A robot arm's first link hangs below its shoulder reducer, and this part joins the two. Use the joint's axis, with z = 0 on the seat in the link's floor and x along the link, toward the elbow.

- Link: a round seat Ø56.1, 1 mm deep. Six M4 screws come up through the floor on Ø48, the first at 30° from x.
- Reducer: its output face is at z 67, with a centring recess Ø20, 2 mm deep, and six M3 threads on Ø30. They lie midway between the link's screws.
- The link's lid has a Ø56.6 hole round this part, at z 63 to 66.
- A wire tube, Ø11, comes down the axis and ends here. Its 3.5 mm cable must pass on into the link, sideways, below the lid, at about 48° from x toward y, where the link has a pocket for it.

The drive gives up to 18 N·m, and the stretched arm tilts the joint with about as much. The screws into the reducer must be reachable from below. One per machine, 80 a year.

Stiffness and access matter more than strength. A hollow column, Ø56 outside and Ø40 inside, sees under 1 MPa from 18 N·m of torque. It is turned from 6061 bar, which keeps the arm light.

The bore is open at the bottom and closed by a 6 mm top. M3 screws go up through it into the reducer, and their heads on Ø30 clear the wall. A pilot of Ø19.96, 1.5 mm high, centres the hub in the reducer's recess without reaching its floor.

The wall is 8 mm thick, so the six M4 threads on Ø48 lie in its middle. They are 10 mm deep.

The wire tube sits in a Ø11.06 hole in the top. Below it the cable bends out through a Ø16 side hole at z 45, under the lid and well above the link's threads.

The model, in build123d:

```python
"""Shoulder hub."""

from functools import cache, wraps
from math import cos, dist, radians, sin
from build123d import *

SHOULDER_Z = 738
UPPER_Z = 665
OUTPUT_BOLTS = 30
HUB_BOLTS = 48
PITCH = {2.5: 0.45, 3: 0.5, 4: 0.7, 5: 0.8, 6: 1, 8: 1.25, 12: 1.75}
CLEAR = {2.5: 2.9, 3: 3.4, 4: 4.5, 5: 5.5, 6: 6.6, 8: 9}
DOWN = (0, 0, -1)
UP = (0, 0, 1)
CUT = Mode.SUBTRACT


def ring(d, count, start=0, at=(0, 0)):
    return [(at[0] + d / 2 * cos(a), at[1] + d / 2 * sin(a)) for a in (radians(start + 360 * k / count) for k in range(count))]


def on_z(z, points):
    return [(x, y, z) for x, y in points]


def outline(plane, points):
    """A closed sketch through (u, v) or (u, v, corner radius)."""
    with BuildSketch(plane) as sketch:
        Polygon(*[p[:2] for p in points], align=None)
        for r in {p[2] for p in points if len(p) > 2 and p[2]}:
            fillet([v for v in sketch.vertices() if any(p[2:] == (r,) and dist((v.X, v.Y), p[:2]) < 1e-6 for p in points)], r)
    return sketch.sketch


def turned(profile, mode=Mode.ADD):
    """Revolves (radius, z) about the z axis."""
    revolve(outline(Plane.XZ, profile), Axis.Z, mode=mode)


def rods(points, way, d, length, mode=Mode.ADD):
    with Locations(*[Plane(p, z_dir=way) for p in points]):
        Cylinder(d / 2, length, align=(Align.CENTER, Align.CENTER, Align.MIN), mode=mode)


def holes(points, way, d, depth):
    rods(points, way, d, depth, CUT)


def blind_taps(points, way, d, depth):
    """A thread, and its core hole three pitches deeper."""
    holes(points, way, d, depth)
    holes(points, way, round(d - PITCH[d], 1), depth + 3 * PITCH[d])


def piece(make):
    """Builds a piece once, and labels it with its name."""
    @cache
    @wraps(make)
    def labelled():
        part = make()
        part.label = make.__name__[5:].replace("_", " ").capitalize()
        return part
    return labelled


HUB_PILOT = 20
HUB_H, HUB_CABLE = SHOULDER_Z - 2 - UPPER_Z - 4, (48, 45)  # the cable leaves at this angle and height


@piece
def make_shoulder_hub():
    way, pilot = (cos(radians(HUB_CABLE[0])), sin(radians(HUB_CABLE[0])), 0), HUB_PILOT / 2 - 0.02
    with BuildPart() as hub:
        turned([(20, 0), (27.5, 0), (28, 0.5), (28, HUB_H - 0.5), (27.5, HUB_H), (pilot, HUB_H), (pilot, HUB_H + 1.2), (pilot - 0.3, HUB_H + 1.5),
                (5.53, HUB_H + 1.5), (5.53, HUB_H - 6), (20, HUB_H - 6)])
        holes(on_z(HUB_H, ring(OUTPUT_BOLTS, 6)), DOWN, CLEAR[3], 6)
        blind_taps(on_z(0, ring(HUB_BOLTS, 6, 30)), UP, 4, 10)
        holes([(17 * way[0], 17 * way[1], HUB_CABLE[1])], way, 16, 12)
    return hub.part


result = make_shoulder_hub()
```
